- Covers the round assembly opening in the floor of a robot's shoulder, over the cable harness. It comes off for service.
- Datum: the front knee of the floor. The floor is level for 58 mm behind it, then falls at 19°; in front of the knee it also falls at 19°.
- The opening is 114 mm across, seen from above, and centred 24 mm behind the front knee, so it cuts into both slopes.
- M3 threads, 45 mm either side of the middle: 22 mm down the front slope and 11 mm down the rear one.
- The floor is flat for 61.5 mm to one side and 62 mm to the other, before it rounds up into the walls.
- No load but a hand. Dry, dusty air. In view, so it is white like the arm.
- 400 a year.

The opening runs over two bends in the floor, so the cover has to follow them. I cut it from 2 mm 5052-H32, which takes a tight bend without cracking, and bend it down twice by 19°, with an inside radius of 2 mm. Then it is painted.

It is 122 mm wide. That laps the opening by 4 mm at each side and still stays 0.5 mm short of the nearer rounding. The flaps run 39 mm down the front slope and 29 mm down the rear one, 4 to 5 mm past the edge of the hole.

The corners are rounded by 38 mm in front and 28 mm at the rear, so the outline roughly follows the round opening.

All four 3.4 mm screw holes are in the sloping flaps, outside the opening. They pull both flaps down, and the level part is held between them.

CAD program (OpenSCAD, mm):

```openscad
// Floor cover. Bent down at y = 0 and at y = FLOOR_LEVEL, where it lies on the knees of the shoulder's floor.

$fn = 192;
eps = 0.1;

CLEAR_M3 = 3.4;

FLOOR_KNEE = -24;
FLOOR_REAR = 34;
FLOOR_SLOPE = 19;
FLOOR_SCREWS = [[-45, 11], [45, 11]];
FLOOR_SLOPE_SCREWS = [[-45, -22], [45, -22]];

// The floor cover in the flat
half = 61;
front = 39;
rear = 29;
thick = 2;

FLOOR_LEVEL = FLOOR_REAR - FLOOR_KNEE;
r = 38;  // front corners
s = 28;  // rear corners
FLOOR_BEND = 2;  // inside radius
BEND_STEPS = 8;

back = FLOOR_BEND * tan(FLOOR_SLOPE / 2);
front_corner = r - front;  // y of the corners' centres
rear_corner = FLOOR_LEVEL + rear - s;
reach = front + 1;  // length of the slopes before their ends are trimmed
room = 99;

function reversed(points) = [for (i = [len(points) - 1 : -1 : 0]) points[i]];

// The front slope and its bend in side view (y, z), at height h in the sheet
function front_line(h) = concat(
    [[-reach * cos(FLOOR_SLOPE) - h * sin(FLOOR_SLOPE),
      -reach * sin(FLOOR_SLOPE) + h * cos(FLOOR_SLOPE)]],
    [for (i = [0 : BEND_STEPS])
        let (a = FLOOR_SLOPE * (1 - i / BEND_STEPS))
        [back - (FLOOR_BEND + h) * sin(a), -FLOOR_BEND + (FLOOR_BEND + h) * cos(a)]]);

// The whole line, the same at both ends
function bent_line(h) = concat(
    front_line(h),
    [for (p = reversed(front_line(h))) [FLOOR_LEVEL - p[0], p[1]]]);

module floor_outline() {
    hull()
        for (side = [-1, 1]) {
            translate([side * (half - r), front_corner]) circle(r);
            translate([side * (half - s), rear_corner]) circle(s);
        }
}

module bent_strip() {
    rotate([90, 0, 90])
        linear_extrude(2 * half, center = true)
            polygon(concat(bent_line(0), reversed(bent_line(thick))));
}

module on_front_slope() {
    rotate([FLOOR_SLOPE, 0, 0]) children();
}

module on_rear_slope() {
    translate([0, FLOOR_LEVEL, 0]) rotate([-FLOOR_SLOPE, 0, 0]) children();
}

// All that stands outside the outline, from y0 on over the length of room
module trim(y0) {
    translate([0, 0, -eps])
        linear_extrude(thick + 2 * eps)
            difference() {
                translate([-room, y0]) square([2 * room, room]);
                floor_outline();
            }
}

module holes(at, d) {
    for (p = at)
        translate([p[0], p[1], -eps]) cylinder(d = d, h = thick + 2 * eps);
}

difference() {
    bent_strip();
    on_rear_slope() {
        translate([0, -FLOOR_LEVEL, 0]) trim(rear_corner);
        holes(FLOOR_SCREWS, CLEAR_M3);
    }
    on_front_slope() {
        trim(front_corner - room);
        holes(FLOOR_SLOPE_SCREWS, CLEAR_M3);
    }
}
```
